Each foot of a toy robot has a toe, 17 mm wide, that folds on a pin between two plastic cheeks 17.2 mm apart. Measured from the floor of a recess in the first cheek, 4.2 mm across and 0.9 mm deep, a hole of 2.62 mm (−0.09/0) runs 3.6 mm to the toe and goes on in the second cheek to a blind end at 24.6 mm; the toe's own bore is 2.62 mm but for a 3 mm land of 2.42 mm (−0.04/+0.03). The pin must stay fast in the first cheek while the toe turns on it with about 0.2 N·m; a straight press pushes it in, it is used dry indoors by children, and 200,000 are needed a year.

Fast in one piece and stiff in the other is a matter of two diameters on one pin. At 200,000 a year it is cold headed from C10C wire in one blow, then knurled and nickel plated.

The shank is 2.5 mm, held to ±0.02: 0.08 mm over the toe's land, which gives the friction, and free in the other holes. Under the head a knurl of 2.7 mm, 2.5 mm long, bites 0.08 mm into the first cheek and ends before the toe.

The nose is rounded, so that it irons the tight land to size on its way through and does not shave it. A length of 24 mm leaves 0.6 mm before the blind end, so the head seats first. That head, 3.9 mm across and 0.8 mm thick, stops the press and lies just under the surface in its recess.

The model, in CadQuery:

```python
"""Ankle pin."""

import cadquery as cq

PIN_D = 2.5
LONG_PIN_L = 24
HEAD_RIM = 0.7
HEAD_T = 0.8
KNURL_L = 2.5
KNURL = 0.2


def pin_profile(diameter, length, knurled=KNURL_L):
    """Half a hinge pin, from its round nose to its head, under which z = 0."""
    shank, knurl, rim = diameter / 2, (diameter + KNURL) / 2, diameter / 2 + HEAD_RIM
    nose_r, head_r = shank - 0.3, 0.5
    return (
        cq.Workplane("XZ")
        .moveTo(0, -length)
        .lineTo(shank - nose_r, -length)
        .tangentArcPoint((shank, -length + nose_r), relative=False)
        .lineTo(shank, -knurled - 0.2)
        .lineTo(knurl, -knurled)
        .lineTo(knurl, 0)
        .lineTo(rim, 0)
        .lineTo(rim, HEAD_T - head_r)
        .tangentArcPoint((rim - head_r, HEAD_T), relative=False)
        .lineTo(0, HEAD_T)
        .close()
    )


def make_long_pin():
    # the knurl is drawn plain
    return pin_profile(PIN_D, LONG_PIN_L).revolve(360, (0, 0), (0, 1))


result = make_long_pin()
```
